- Encloses the front of a motorised detector lift, close to the working doctors.
- Datum: seam with the rear cover (depth 0) and the lower edge (height 0), on the centreline.
- Rear cover at the seam: 406 mm wide below, 326 mm above, 674 mm high, with 68 mm upper corners.
- Inside: stay plates 260 mm wide reach 59 mm deep, up to 583 mm high. The motor's axis is 14 mm deep and its top 632 mm high.
- Standoffs with M5 threads end 155 mm deep, at ±100 mm, 21 and 96 mm up.
- In a power cut a hexagon key must reach the motor's top. A bought silicone plug for a 12 mm hole closes its way in.
- Disinfectant, knocks from heads and hands; flame-retardant, cream.
- Make 150 a year.

Doctors lean in here, so the cover should be slim and soft-edged. It is 158 mm deep at the bottom, where the lower standoffs are, and leans back to about 80 mm at the top. That still clears stays and motor. A 58 mm radius runs round the front edge.

It is one large shell, and 150 a year would not pay for an injection mould. I thermoform it from ABS V0 with a 3 mm wall, over its inside, so the screw faces meet the standoffs. The sides have 3° of draft for release.

The outline follows the rear cover, and the shell stops 0.4 mm short of the seam plane. Six 5.5 mm holes take the screws, four of them low on the front. With these four alone, nothing holds the 578 mm above them: each millimetre that the wall gives between their two rows, 75 mm apart, moves the top by about 8 mm, so a knock or a pull there opens the seam. The other two are therefore at ±100 mm, 496 mm up, and leave only 178 mm above them. The front leans there, so each has a plumb seat 20 mm across, sunk into the front, with flared flanks that come off the tool and let disinfectant run out. The seats' inside is 105 mm deep, for 46 mm standoffs on the upper stay, which has M5 threads there. I ask the lift's designer to add these two standoffs and their screws. A 12 mm hole in the top, over the motor's axis, lets the key in; the plug keeps disinfectant out. Paint comes last.

The part in CadQuery (millimetres):

```python
"""Lift front cover.

The brief's datum lies at x = 0, y = -258, z = 514; depth runs along +y, height along +z.
"""

import math
import cadquery as cq

CLEAR = {5: 5.5}  # ISO 273, medium
WALL = 3
RAIL_TOP = 30
BRACKET_FACE = -274
FRAME_FACE = BRACKET_FACE + RAIL_TOP
TOWER_Z, TOWER_HALF, TOWER_BACK, TOWER_SEAM, TOWER_FRONT, TOWER_CORNER, TOWER_EDGE = (514, 1188), (203, 163), -302, -258, (-100, -178), 68, 60
TOWER_UPRIGHT = 650  # the front is plumb up to here
TOWER_DRAFT = 3
KEY_HOLE = 12
STAY_Z = (610, 1010)
STAY_REACH = 75
STAY_FRONT_X = 100
UPPER_SEAT_Y, UPPER_SEAT_D = -153, (20, 24)  # the upper screws' plumb seats: their inside face, and their diameters outside and inside

TOWER_FRONT_SCREWS = [(x, z) for x in (-STAY_FRONT_X, STAY_FRONT_X) for z in (STAY_Z[0], STAY_Z[0] - STAY_REACH)]
UPPER_FRONT_SCREWS = [(x, STAY_Z[1]) for x in (-STAY_FRONT_X, STAY_FRONT_X)]


def tower_outline(grown):
    """The lift's covers as seen along y, at their seam."""
    low, high, top, bottom = TOWER_HALF[0] + grown, TOWER_HALF[1] + grown, TOWER_Z[1] + grown, TOWER_Z[0] - 110 - grown
    bend = TOWER_UPRIGHT + 50
    return (
        cq.Sketch()
        .polygon([(-low, bottom), (low, bottom), (low, bend), (high, top), (-high, top), (-low, bend), (-low, bottom)])
        .vertices(">>Y[1]")
        .fillet(1000 + grown)
        .reset()
        .vertices(">Y")
        .fillet(TOWER_CORNER + grown)
        .reset()
    )


def tower_front_form():
    start, end = TOWER_SEAM - 14, TOWER_FRONT[0] + 10
    top = TOWER_Z[1] + 30
    profile = (
        cq.Sketch()
        .polygon([
            (TOWER_BACK, 0),
            (TOWER_FRONT[0], 0),
            (TOWER_FRONT[0], TOWER_UPRIGHT + 100),
            (TOWER_FRONT[1] - 6, top),
            (TOWER_BACK, top),
            (TOWER_BACK, 0),
        ])
        .vertices(">>Y[1]")
        .fillet(1000)
        .reset()
    )
    return (
        cq.Workplane(cq.Plane(origin=(0, start, 0), xDir=(-1, 0, 0), normal=(0, 1, 0)))
        .placeSketch(tower_outline(14 * math.tan(math.radians(TOWER_DRAFT))))
        .extrude(end - start, taper=TOWER_DRAFT)
        .intersect(cq.Workplane("YZ", origin=(-400, 0, 0)).placeSketch(profile).extrude(800))
        # the front's sides and top, without its foot and the seams across it
        .faces()
        .filter(lambda f: f.normalAt().y > 0.9)
        .edges()
        .filter(lambda e: abs(e.Center().x) > 1 or e.Center().z > TOWER_Z[1] - 80)
        .fillet(TOWER_EDGE - 2)
    )


def room(form):
    """The inside of a formed cover, which is its tool."""
    hollow = form.solids().shell(-WALL).val()
    inner = min(hollow.Shells(), key=lambda s: s.Area())
    return cq.Workplane(obj=cq.Solid.makeSolid(inner))


def sink_seats(y, d):
    """Hollows in the leaning front, from a plumb floor at y outward; their flanks flare for release."""
    cone = cq.Solid.makeCone(d / 2, d / 2 + 10, 20, cq.Vector(0, 0, 0), cq.Vector(0, 0, -1))
    return (
        cq.Workplane("XZ", origin=(0, y, 0))
        .pushPoints(UPPER_FRONT_SCREWS)
        .eachpoint(lambda loc: cone.moved(loc), True)
    )


def screw_holes(y, spots):
    return cq.Workplane("XZ", origin=(0, y, 0)).pushPoints(spots).circle(CLEAR[5] / 2).extrude(2 * WALL)


draft = math.radians(TOWER_DRAFT)
key_reach = FRAME_FACE - TOWER_SEAM
KEY_PORT = cq.Plane(
    origin=(0, TOWER_SEAM + key_reach * math.cos(draft), TOWER_Z[1] - key_reach * math.sin(draft)),
    xDir=(1, 0, 0),
    normal=(0, math.sin(draft), math.cos(draft)),
)  # z points out of the cover's top

form = tower_front_form()

# The cover's tool, with a hollow for each upper seat.
tool = room(form).cut(sink_seats(UPPER_SEAT_Y, UPPER_SEAT_D[1]))

trim = (
    cq.Workplane("XY")
    .box(500, -TOWER_SEAM - 0.4, 800, centered=(True, False, False))
    .translate((0, TOWER_SEAM + 0.4, TOWER_Z[0]))
)

cover = (
    form.cut(tool)
    .intersect(trim)
    .cut(sink_seats(UPPER_SEAT_Y + WALL, UPPER_SEAT_D[0]))
    .cut(screw_holes(TOWER_FRONT[0], TOWER_FRONT_SCREWS))
    .cut(screw_holes(UPPER_SEAT_Y + WALL, UPPER_FRONT_SCREWS))
    .cut(cq.Workplane(KEY_PORT).workplane(offset=1).circle(KEY_HOLE / 2).extrude(-(WALL + 2)))
)

result = cover
```
